Design the shield that carries a servo motor's rear bearing, brake and resolver. Sizes run rearward from the brake's face; x is right, y up, seen from the rear.

- Housing: cross 126 wide, 80 mm arms; 112 H7 register, 3 deep; a 1.5 mm gasket outside it closes to 1.2. A 4 mm dowel at (-31, -54) reaches to 9.
- Bearing 40 x 12, from 2 to 14, clamped by an M42 x 1 ring that ends at 21.
- Brake: four M4 screws, 72 circle, 45°; a 40 mm spigot, 2 long, enters the bearing's seat and stops the bearing in front. Its leads pass through a grommet: 5 mm hole, 4 thick, at (-15, 45.5).
- Resolver: 52.4 mm collar from 23 to 29; three M3 screws, 62 circle.
- Four M5 tie bolts, 126 circle, 30° and every 90°; washers seat at 27.
- Cover: two M5 screws, 130 circle, 150° and 330°.
- M23 foot: 28 square, 17.8 pilot, at x=17.5, y=64, 22 back; four M3 screws, 22.6 pitch.
- Four-pole socket: 14 x 4.5 window, 4 thick, at y=47.3, facing forward at 4.2.
- Loads: 170 N radial, 350 N rearward, 15 Nm.

Bearing, clamp ring and resolver follow one another over 27 mm of length, yet the outer wall need be only 4 mm thick. So I dish the wall: it rises from the rim to the resolver's seat at 23 mm, and a hub hangs inside it round the bearing. Die casting in A380 makes that shape without a heavy block.

Register and bearing seat both open to the front, where they can be turned true to each other. The seat stops at 13 mm, 1 mm short of the bearing's rear face, so the clamp ring presses on the bearing and not on the casting.

The lip is 4.2 mm long in a 3 mm register. Metal therefore meets metal with 1.2 mm left for the gasket. Each tie bolt's head lies in a 14 mm pocket at a corner of its arm, on a bare 10.5 mm spot face for the sealing washer.

CAD program (CadQuery, mm):

```python
"""Rear shield."""

from math import cos, radians, sin, tan
import cadquery as cq

WIDTH, ARM, ARM_R, ROOT_R = 126, 80, 5, 10.5
HALF = WIDTH / 2
WALL, STOCK, BORE_STOCK, BLEND, CORE_R = 4, 0.5, 0.3, 1, 2.5
SKIN_DRAFT, CORE_DRAFT, SHORT_DRAFT = 1, 2, 3
LEAD_IN = 0.5
PITCH = {3: 0.5, 4: 0.7, 5: 0.8, 8: 1.25}
TAP_DRILL = {3: 2.5, 4: 3.3, 5: 4.2, 8: 6.8}
CLEAR = {3: 3.4, 4: 4.5, 5: 5.5}
DRILL_POINT, TAP_RUN_OUT, MOUTH = 140, 2.5, 0.2
FRONT_L = 28
REAR_BEARING = (17, 40, 12)
TIE_M = 5
TIE_CIRCLE = 126
TIE_ANGLE = 30
TIE_SEAT_D = 10.5
CLOCK_D = 4
CLOCK_AT = (-31, -54)
CLOCK_BOSS = 10.6
CLOCK_DEPTH = 5.5
CLOCK_FIT = 4.05
SHEET_T = 0.5
SHEETS = 92
STACK_Z, STACK_L = FRONT_L, SHEETS * SHEET_T
HOUSING_Z, HOUSING_L = STACK_Z + STACK_L, 62
HOUSING_BORE = 105
REGISTER_D = 112
REGISTER_DEPTH = 3
REGISTER_PLAY = 0.1
LINK_Y = 47.3
LINK_WINDOW = (14, 4.5)
SHIELD_GAP = 1.2
SHIELD_Z = HOUSING_Z + HOUSING_L - REGISTER_DEPTH
SHIELD_FACE = REGISTER_DEPTH + SHIELD_GAP
SHIELD_L, SHIELD_WALL = SHIELD_FACE + 32.5, SHIELD_FACE + WALL
POCKET, POCKET_R, POCKET_FLOOR, POCKET_WALL, POCKET_CORE = 14, 5, 27, 3.5, 9
REAR_HUB_D, DISH_TOP, DISH_FOOT, DISH_SHIFT, DISH_H = 50, 66, 83, 5, 19
SEAT_Z, SEAT_RING_D, CLAMP_GAP = DISH_H + WALL, 60, 0.4
CLAMP_M = 3
CLAMP_CIRCLE = 62
CLAMP_BOSS = 8
CLAMP_D = 71
RETAINER_M = 42
RETAINER_RELIEF = (42.4, 13, 15.5)  # the thread's run-out in the shield: diameter, from, to
GROMMET_HOLE = 5
GROMMET_AT = (-15, 45.5)
COVER_WALL = 3
COVER_M = 5
COVER_CIRCLE = 130
COVER_ANGLE = 150
COVER_TAP = 11
RECESS = 12.5
RECESS_R = 6
SCREW_LAND = RECESS + COVER_WALL
SCREW_LAND_R = RECESS_R + COVER_WALL
BRAKE_M = 4
BRAKE_CIRCLE = 72
BRAKE_BOSS = 10
RESOLVER_D = 52.4
RESOLVER_COLLAR = 6
POST_H = SEAT_Z + RESOLVER_COLLAR - CLAMP_GAP
CLAMP_TAP = POST_H - DISH_H + 3 * PITCH[CLAMP_M]
SIGNAL_X = 17.5
SIGNAL_Z = 155
PAD_Y, PAD_W, PAD_RIB, PAD_RIB_Y, LEAD_HOLE = 64, 30, 6, 55.3, 18
FOOT_PITCH = 22.6
FOOT_M = 3
FOOT_TAP = 6
SIGNAL_CORE, SIGNAL_CORE_AT = 5, (SIGNAL_X + FOOT_PITCH / 2 + 1, 57)  # a pocket behind the pad's outer rib


def polar(radius, angle):
    return radius * cos(radians(angle)), radius * sin(radians(angle))


def slope(angle):
    return tan(radians(angle))


TIES = [polar(TIE_CIRCLE / 2, TIE_ANGLE + 90 * k) for k in range(4)]
COVER_SCREWS = [polar(COVER_CIRCLE / 2, COVER_ANGLE + 180 * k) for k in range(2)]
BRAKE_SCREWS = [polar(BRAKE_CIRCLE / 2, 45 + 90 * k) for k in range(4)]
CLAMP_SCREWS = [polar(CLAMP_CIRCLE / 2, 90 + 120 * k) for k in range(3)]
FOOT_SCREWS = [(i * FOOT_PITCH / 2, j * FOOT_PITCH / 2) for i in (-1, 1) for j in (-1, 1)]
TIE_CORNERS = [(HALF, ARM / 2), (-ARM / 2, HALF), (-HALF, -ARM / 2), (ARM / 2, -HALF)]
COVER_CORNERS = [(-HALF, ARM / 2), (HALF, -ARM / 2)]


def cross_corners(inset=0):
    """The twelve corners of the body's outline, each with its radius."""
    far, near = HALF - inset, ARM / 2 - inset
    tip, root = max(ARM_R - inset, CORE_R + 1), ROOT_R + inset
    quarter = [(far, near, tip), (near, near, root), (near, far, tip)]
    return [(x * c - y * s, x * s + y * c, r) for c, s in ((1, 0), (0, 1), (-1, 0), (0, -1)) for x, y, r in quarter]


def rounded_polygon(corners):
    """A sketch through corners (x, y) or (x, y, radius)."""
    points = [corner[:2] for corner in corners]
    sketch = cq.Sketch().polygon(points + points[:1])
    for x, y, *radius in corners:
        if radius:
            sketch = sketch.vertices(cq.selectors.NearestToPointSelector((x, y, 0))).fillet(radius[0]).reset()
    return sketch


def cross(inset=0):
    return rounded_polygon(cross_corners(inset))


def rounded_rectangles(centres, width, height, radius):
    return cq.Sketch().push(centres).rect(width, height).reset().vertices().fillet(radius).reset()


def corner_patches(corners, reach, radius):
    """Rounded squares that reach in from corners of the arms."""
    return rounded_rectangles(corners, 2 * reach, 2 * reach, radius)


def drafted(sketch, start, end, draft):
    """The sketch, laid at z = start and drawn to z = end, narrowing by the draft."""
    prism = cq.Workplane("XY", origin=(0, 0, start)).placeSketch(sketch).extrude(abs(end - start), taper=draft)
    if end < start:
        prism = prism.mirror("XY", (0, 0, start))
    return prism


def placed(shape, points):
    """Copies of a shape at points."""
    return cq.Workplane("XY").pushPoints(points).eachpoint(lambda loc: shape.moved(loc))


def cone(d, start, end, draft, at=((0, 0),)):
    """Bosses or core pins: d across at z = start, narrowing by the draft toward z = end."""
    tip = d / 2 - abs(end - start) * slope(draft)
    low, high = (d / 2, tip) if end > start else (tip, d / 2)
    return placed(cq.Solid.makeCone(low, high, abs(end - start)), [(x, y, min(start, end)) for x, y in at])


def blended(core):
    """A core with the edges of its lower end face rounded."""
    return core.faces("<Z").edges().fillet(BLEND)


def drill_depth(size, depth):
    return depth + TAP_RUN_OUT * PITCH[size]


def drill_tip(d):
    return d / 2 / slope(DRILL_POINT / 2)


def revolved(*profile):
    """A round piece, through (radius, z) or (radius, z, corner radius), revolved about Z."""
    return cq.Workplane("XZ").placeSketch(rounded_polygon(profile)).revolve(360, (0, 0, 0), (0, 1, 0))


def tapped_hole(size, depth):
    """A blind tapped hole with its chamfer and the drill's point, going down from z = 0."""
    r, core, floor = size / 2, TAP_DRILL[size] / 2, drill_depth(size, depth)
    return revolved((0, 0), (0, -floor - drill_tip(2 * core)), (core, -floor), (core, -depth), (r, -depth), (r, -MOUTH), (r + MOUTH, 0))


def pilot_drill(d):
    return round(d - 0.2, 1)


def reamed_hole(d, depth):
    """A blind reamed hole with its lead-in; the pilot drill goes 1 deeper."""
    r, core = d / 2, pilot_drill(d) / 2
    return revolved((0, 0), (0, -depth - 1 - drill_tip(2 * core)), (core, -depth - 1), (core, -depth), (r, -depth), (r, -0.3), (r + 0.3, 0))


def on_pad(x, z):
    """The plane of a connector's pad, with its origin on the connector's axis."""
    return cq.Plane(origin=(x, PAD_Y, z), xDir=(1, 0, 0), normal=(0, 1, 0))


def pad_outline(x):
    return cq.Sketch().push([(x, PAD_Y + 2 * STOCK - 0.1 - WALL / 2)]).rect(PAD_W + 1, WALL).reset()


def pad_ribs(x):
    """Two ribs under a pad, which take the screws of the connector's foot."""
    centres = [(x + side * FOOT_PITCH / 2, PAD_RIB_Y + PAD_RIB) for side in (-1, 1)]
    return rounded_rectangles(centres, PAD_RIB, 2 * PAD_RIB, BLEND)


def connector_seat(x, z):
    """What the mill takes off for a connector: the pad's stock, the hole for the leads, four tapped holes."""
    r, depth = LEAD_HOLE / 2, PAD_Y - PAD_RIB_Y + 2
    swarf = (
        cq.Workplane("XY")
        .box(2 * PAD_W, 2 * PAD_W, 2, centered=(True, True, False))
        .union(revolved((0, 0), (r + LEAD_IN, 0), (r, -LEAD_IN), (r, -depth), (0, -depth)))
        .union(placed(tapped_hole(FOOT_M, FOOT_TAP).val(), FOOT_SCREWS))
    )
    return cq.Workplane(obj=swarf.val().moved(cq.Location(on_pad(x, z))))


def core_outline(room, *bosses):
    """The room in a casting, less its bosses, with rounded corners."""
    for boss in bosses:
        room = room.face(boss, mode="s")
    outline = room.clean().wires().val()
    for amount in (-CORE_R, CORE_R):
        outline = outline.offset2D(amount, "arc")[0]
    return cq.Sketch().face(outline)


def link_window(start, end):
    """The window in which the four-pole socket latches: wide at start, where it goes in."""
    grown = 2 * WALL * slope(SHORT_DRAFT)
    window = rounded_rectangles([(0, LINK_Y)], LINK_WINDOW[0] + grown, LINK_WINDOW[1] + grown, 0.6)
    return drafted(window, start, end, SHORT_DRAFT)


def rear_shield_casting():
    parting, rim, hub, lip = SHIELD_FACE - STOCK, SHIELD_L + STOCK, REAR_HUB_D / 2, HOUSING_BORE / 2
    top, foot, lean = DISH_TOP / 2, DISH_FOOT / 2, slope(CORE_DRAFT)
    casting = drafted(cross(), parting, rim, SKIN_DRAFT).union(drafted(pad_outline(SIGNAL_X), parting, rim, SKIN_DRAFT))
    # room for the resolver
    room = core_outline(
        cross(WALL),
        corner_patches(TIE_CORNERS, POCKET + POCKET_WALL, POCKET_R + POCKET_WALL),
        corner_patches(COVER_CORNERS, SCREW_LAND, SCREW_LAND_R),
        pad_ribs(SIGNAL_X),
    )
    casting = casting.cut(blended(drafted(room, rim, SHIELD_WALL, CORE_DRAFT)))
    casting = casting.union(cone(CLOCK_BOSS, SHIELD_WALL, SHIELD_FACE + CLOCK_DEPTH + WALL, SHORT_DRAFT, [CLOCK_AT]))
    # register lip, and the dished wall that carries bearing, brake and resolver
    skirt, crown, seat = foot + DISH_SHIFT / 2, top + DISH_SHIFT / 2, SEAT_RING_D / 2
    dish = revolved(
        (0, SHIELD_FACE), (skirt + 1, SHIELD_FACE), (skirt + 1, SHIELD_WALL), (skirt, SHIELD_WALL, BLEND), (crown, SEAT_Z),
        (seat + 0.4, SEAT_Z, BLEND), (seat, POST_H + STOCK), (0, POST_H + STOCK),
    )
    hollow = revolved(
        (hub, -STOCK), (lip, -STOCK), (lip - 0.4, SHIELD_FACE, BLEND), (foot, SHIELD_FACE, BLEND),
        (top, DISH_H, BLEND), (hub + DISH_H * lean, DISH_H, BLEND),
    ).cut(cone(BRAKE_BOSS + 1.5, DISH_H, -STOCK, CORE_DRAFT + 0.5, BRAKE_SCREWS))
    casting = (
        casting.union(cone(REGISTER_D + 2 * STOCK + 0.2, parting, -STOCK, SHORT_DRAFT))
        .union(dish)
        .union(cone(CLAMP_BOSS + 0.8, SEAT_Z, POST_H + STOCK, SHORT_DRAFT, CLAMP_SCREWS))
        .union(cone(BRAKE_BOSS + 1, SHIELD_WALL, SEAT_Z, CORE_DRAFT, BRAKE_SCREWS))
        .cut(hollow)
    )
    # pockets for the heads of the tie bolts, cored from below
    casting = (
        casting.cut(drafted(corner_patches(TIE_CORNERS, POCKET, POCKET_R), rim, POCKET_FLOOR + BORE_STOCK, SHORT_DRAFT))
        .cut(cone(POCKET_CORE, parting, POCKET_FLOOR - WALL - 1, CORE_DRAFT + 0.2, TIES))
        .cut(cone(CLEAR[TIE_M] + 0.7, POCKET_FLOOR - WALL - 1, POCKET_FLOOR + BORE_STOCK, SHORT_DRAFT + 1, TIES))
    )
    # cored seats and holes
    casting = (
        casting.cut(cone(POCKET_CORE - 2, parting, SHIELD_L - COVER_TAP - 6, CORE_DRAFT + 0.5, COVER_SCREWS))
        .cut(cone(TAP_DRILL[COVER_M] - 0.2, rim, rim - 12, SHORT_DRAFT, COVER_SCREWS))
        .cut(cone(CLOCK_D - 0.5, parting, SHIELD_FACE + CLOCK_DEPTH + 0.5, SHORT_DRAFT + 0.5, [CLOCK_AT]))
        .cut(cone(SIGNAL_CORE, parting, SHIELD_WALL - STOCK, 2 * SHORT_DRAFT, [SIGNAL_CORE_AT]))
        .cut(blended(cone(RESOLVER_D - 2 * BORE_STOCK, POST_H + STOCK, SEAT_Z + STOCK, SHORT_DRAFT)))
        .cut(cone(REAR_BEARING[1] - 2 * BORE_STOCK, -STOCK, RETAINER_RELIEF[1], CORE_DRAFT))
        .cut(cone(REAR_BEARING[1] + 0.4, SEAT_Z + STOCK, RETAINER_RELIEF[1], CORE_DRAFT))
    )
    for start in (-STOCK, SEAT_Z + STOCK):
        casting = casting.cut(cone(CLEAR[BRAKE_M] + 1.2, start, SEAT_Z / 2, SHORT_DRAFT - 0.4, BRAKE_SCREWS))
    return (
        casting.cut(cone(GROMMET_HOLE + 0.4, SHIELD_WALL, SHIELD_FACE, SHORT_DRAFT + 2, [GROMMET_AT]))
        .cut(link_window(SHIELD_FACE, SHIELD_WALL))
    )


lip, bore, tapped, seat, c = (REGISTER_D - REGISTER_PLAY) / 2, REAR_BEARING[1] / 2, RETAINER_M / 2, RESOLVER_D / 2, LEAD_IN
relief, near, far = RETAINER_RELIEF
shield = rear_shield_casting()
# register, bearing seat, the retainer's thread, resolver seat
shield = shield.cut(
    revolved((0, -2), (WIDTH, -2), (WIDTH, SHIELD_FACE), (lip, SHIELD_FACE), (lip, c), (lip - c, 0), (0, 0))
).cut(
    revolved(
        (0, 0), (bore + c, 0), (bore, c), (bore, near), (relief / 2, near), (relief / 2, far), (tapped, far),
        (tapped, SEAT_Z), (seat, SEAT_Z), (seat, POST_H - c), (seat + c, POST_H), (CLAMP_D / 2 + 1, POST_H), (CLAMP_D / 2 + 1, SHIELD_L),
        (WIDTH, SHIELD_L), (WIDTH, SHIELD_L + 2), (0, SHIELD_L + 2),
    )
)
shield = (
    shield.cut(connector_seat(SIGNAL_X, SIGNAL_Z - SHIELD_Z))
    .cut(placed(tapped_hole(COVER_M, COVER_TAP).val(), [(x, y, SHIELD_L) for x, y in COVER_SCREWS]))
    .cut(placed(tapped_hole(CLAMP_M, CLAMP_TAP).val(), [(x, y, POST_H) for x, y in CLAMP_SCREWS]))
    .cut(reamed_hole(CLOCK_FIT, CLOCK_DEPTH).rotate((0, 0, 0), (1, 0, 0), 180).translate((*CLOCK_AT, SHIELD_FACE)))
)
# spot faces for the sealing washers, masked from the paint
shield = shield.cut(
    cq.Workplane("XY", origin=(0, 0, POCKET_FLOOR)).pushPoints(TIES).circle(TIE_SEAT_D / 2).extrude(SHIELD_L - POCKET_FLOOR)
)

result = shield
```
